A delta robot's rods hang on open ball joints that a fitter pulls apart by hand. This is the wearing piece between ball and rod, 2,400 a year.

Use the ball's centre as datum. The ball is 16 mm h7, hardened and polished. The rod end has a half-round seat of 19.05 H7 about the same centre, which continues straight for 3 mm past the equator, on the open side.

Springs press the joint together along the seat's axis with 100 N. The rod pushes and pulls square to that axis with up to 400 N, and this must not drive the joint apart. The joint swings 40 degrees sideways, many times a minute, over wrapped food, so it runs without grease. Play on the ball should stay below 0.1 mm.

Acetal slides dry on polished steel, and turning it from rod holds the fits without a mould.

The liner is a half ball with a 1.5 mm wall. Past the equator it runs straight for nearly 3 mm. The rod's force therefore meets a wall parallel to the axis and has no slope to climb. There is no lip behind the ball, so the joint opens by hand against the springs alone.

The outside is 19.14 h7, a press of 0.048 to 0.09 in the seat. That closes the bore by about as much, so I bore it to 16.10 H8, which keeps the play between 0.01 and 0.097. A bore of 16.13 H8 with the outside to h8 would miss the limit: the press may then be only 0.036, and the play on the smallest ball 0.14, not below 0.1. At 400 N, over the half ball's projected area of roughly 100 mm², the mean pressure is 4 MPa.

A 5 mm hole at the pole lets the air out while the liner is pressed in. A 0.2 mm lead-in guides the ball.

The part in CadQuery (millimetres):

```python
"""Cup liner."""

import math
import cadquery as cq

BALL_D = 16
CUP_SEAT = 19.05
CUP_RIM = 3
LINER_PRESS, CUP_PLAY = 0.09, 0.01  # the cup closes the liner by its interference, and the play is the least that then remains, with the outside to h7 and the bore to H8
LINER_HOLE = 5  # lets the air out as the liner is pressed in
LINER_LEAD_IN = 0.2  # from the ball's equator to here the liner is straight, so that the rod's force can't wedge it off; it has no lip


def polar(radius, angle):
    return radius * math.cos(math.radians(angle)), radius * math.sin(math.radians(angle))


LINER_D, LINER_BORE = CUP_SEAT + LINER_PRESS, BALL_D + LINER_PRESS + CUP_PLAY
on_pole_hole = lambda d: (LINER_HOLE / 2, math.sqrt(d**2 - LINER_HOLE**2) / 2)


def make_cup_liner():
    return (
        cq.Workplane("XZ")
        .moveTo(LINER_D / 2, -CUP_RIM)
        .lineTo(LINER_D / 2, 0)
        .threePointArc(polar(LINER_D / 2, 45), on_pole_hole(LINER_D))
        .lineTo(*on_pole_hole(LINER_BORE))
        .threePointArc(polar(LINER_BORE / 2, 45), (LINER_BORE / 2, 0))
        .lineTo(LINER_BORE / 2, LINER_LEAD_IN - CUP_RIM)
        .lineTo(LINER_BORE / 2 + LINER_LEAD_IN, -CUP_RIM)
        .close()
        .revolve(360, (0, 0, 0), (0, 1, 0))
    )


result = make_cup_liner()
```
